This bracket joins a drawer's front to the tray behind it, in a machine that moves baths of solvent; 300 a year. Set the datum at the front's outer face and the top of the tray's floor.

The front is 1.5 mm sheet, upright from 20 mm below the floor to 168 mm above it, and the bracket is welded to its back. The tray begins 30 mm behind the face and is 51.5 mm wide inside. It offers two M3 nuts under its floor, 92 mm back and 13 mm to each side of the middle. The gap round the front is 1.5 mm and has to be evened out at assembly. At the top it lies behind the front's edge, as the last 14 mm of the front are folded back to 19° from level. The tray's height can be set on its runner, by 1 mm each way.

Further back stands a bath, its front wall 117.5 mm from the face at 17 mm up. It may swell by 1.7 mm toward the front, and must not slide forward when the drawer is jerked. The drawer is pulled with up to 50 N, 19 mm below the floor, and a hand may brush the front's top edge with 10 N.

One folded strip can do both jobs, so I run it from the front back to the bath. It is 42 mm wide, in 3.04 mm mild steel, powder coated once it is spot welded to the front.

The front leg stands 70 mm up the back of the drawer front. The pull hardly loads it: 50 N x 20.5 mm, to the middle of the strip, on a section of 42 x 3.04²/6 = 65 mm³ is 16 MPa. Stiffness sets the gauge. With 10 N at the top edge the front gives just under 2 mm. At half the gauge that would be eight times as much.

The strip lies on the tray's floor and is screwed through two 5.2 mm holes under washers. An M3 screw can shift by 1.1 mm in them, sideways or fore and aft, enough to even out the gaps beside the front and behind its top edge. The tray's height brings that edge flush.

At the rear the strip turns up by 17 mm, with its back face 115 mm from the datum. The swollen bath comes to 115.8 mm, so it is stopped but not squeezed, as long as the bracket is set no more than 0.8 mm back when the gaps are evened out.

CAD program (FreeCAD, mm):

```python
"""Door bracket. y = 0 is the front's outer face; the top of the tray's floor lies at z = 95."""

import FreeCAD as App
import Part
from FreeCAD import Vector

X = Vector(1, 0, 0)
Z = Vector(0, 0, 1)
SKIN = 1.52
FRAME = 3.04
ROW_Y = (175, 327)
SHELF_Z = 95
VESSEL_STOP = 60

DOOR_HOLES = [(s * 13, 92) for s in (-1, 1)]


def edges_along_x(shape, z):
    """The edges across the bracket's full width at height z."""
    return [e for e in shape.Edges if abs(e.CenterOfMass.x) < 1e-4 and abs(e.CenterOfMass.z - z) < 1e-4]


# its rear lip is the vessel's front stop
rear = ROW_Y[0] - VESSEL_STOP
section = [
    (SKIN, 165),
    (SKIN, SHELF_Z),
    (rear, SHELF_Z),
    (rear, SHELF_Z + 17),
    (rear - FRAME, SHELF_Z + 17),
    (rear - FRAME, SHELF_Z + FRAME),
    (SKIN + FRAME, SHELF_Z + FRAME),
    (SKIN + FRAME, 165),
]
points = [Vector(-21, y, z) for y, z in section]
bracket = Part.Face(Part.makePolygon(points + points[:1])).extrude(X * 42)

# the bends: inside radius FRAME, outside radius 2 * FRAME
bracket = bracket.makeFillet(FRAME, edges_along_x(bracket, SHELF_Z + FRAME))
bracket = bracket.makeFillet(2 * FRAME, edges_along_x(bracket, SHELF_Z))

for x, y in DOOR_HOLES:  # wide, so that the gaps round the front can be set
    bracket = bracket.cut(Part.makeCylinder(5.2 / 2, FRAME, Vector(x, y, SHELF_Z), Z))

result = bracket
Part.show(result)
```
